Inside a robot's wrist, a bevel gear pushes its shaft forward with up to 115 N, and this part must hold the shaft's ball bearing, 8 × 16 × 5 mm, back against its shoulder by the outer ring alone. From the bearing's front face as zero, its 16 mm seat continues to +1 and an M18 × 1 thread then runs out to +38, where the hole is open; the bearing's recessed seal reaches 13.6 mm diameter, and a 10 mm shaft is later pushed through from the front and must turn freely. It is fitted from the open end, deep in the hole and in grease, and 3,000 are needed a year.

The bearing lies 38 mm down a narrow hole, and the shaft has to pass through whatever holds it. That suggests a hollow threaded nut, turned by a long hexagon key from inside. A slotted nut would need a special tool at that depth.

The hexagon is broached right through at 12.1 mm across flats, which leaves 1 mm round the 10 mm shaft. Its corners stay just inside the 14 mm bore of the nose.

The nose is bored 14 mm and turned to 15.7 mm. Between its 0.2 mm chamfers it presses on the bearing from 14.4 to 15.3 mm diameter: outside the seal and inside the 16 mm seat. It is 5 mm long, so the nut's own thread begins 4 mm above the end of the hole's thread and cannot jam in its run-out. Eight turns of M18 × 1 follow, far more than 115 N needs. C45 bar turns, threads and broaches well.

The part in CadQuery (millimetres):

```python
"""Bearing nut. Clamps the outer ring of the pinion shaft's ball bearing onto its shoulder, and takes the thrust of the bevel teeth.

z counts from the wrist's centre, so the bearing's front face lies at z = 25, and the hole's open end is toward +z."""

import cadquery as cq

NUT_THREAD = 18
NUT_KEY = 12
start, step, end = 25, 30, 38  # z of the front face, of the step in the diameters, and of the open end
edge = 0.2  # chamfer on each corner that stands out

# (radius, z) along the turned steps
outside = [
    (15.7 / 2 - edge, start),
    (15.7 / 2, start + edge),
    (15.7 / 2, step),
    (NUT_THREAD / 2 - edge, step),
    (NUT_THREAD / 2, step + edge),
    (NUT_THREAD / 2, end - edge),
    (NUT_THREAD / 2 - edge, end),
]
inside = [
    (14 / 2 + edge, start),
    (14 / 2, start + edge),
    (14 / 2, step),
    (NUT_KEY / 2 + edge, step),
    (NUT_KEY / 2, step + edge),
    (NUT_KEY / 2, end - edge),
    (NUT_KEY / 2 + edge, end),
]

nut = cq.Workplane("XZ").polyline(outside + inside[::-1]).close().revolve(360, (0, 0), (0, 1))

# hexagon with two corners on the x axis
key = (
    cq.Workplane("XY")
    .workplane(offset=start)
    .polygon(6, NUT_KEY + 0.1, circumscribed=True)
    .extrude(end - start)
    .rotate((0, 0, 0), (0, 0, 1), 30)
)

result = nut.cut(key)
```
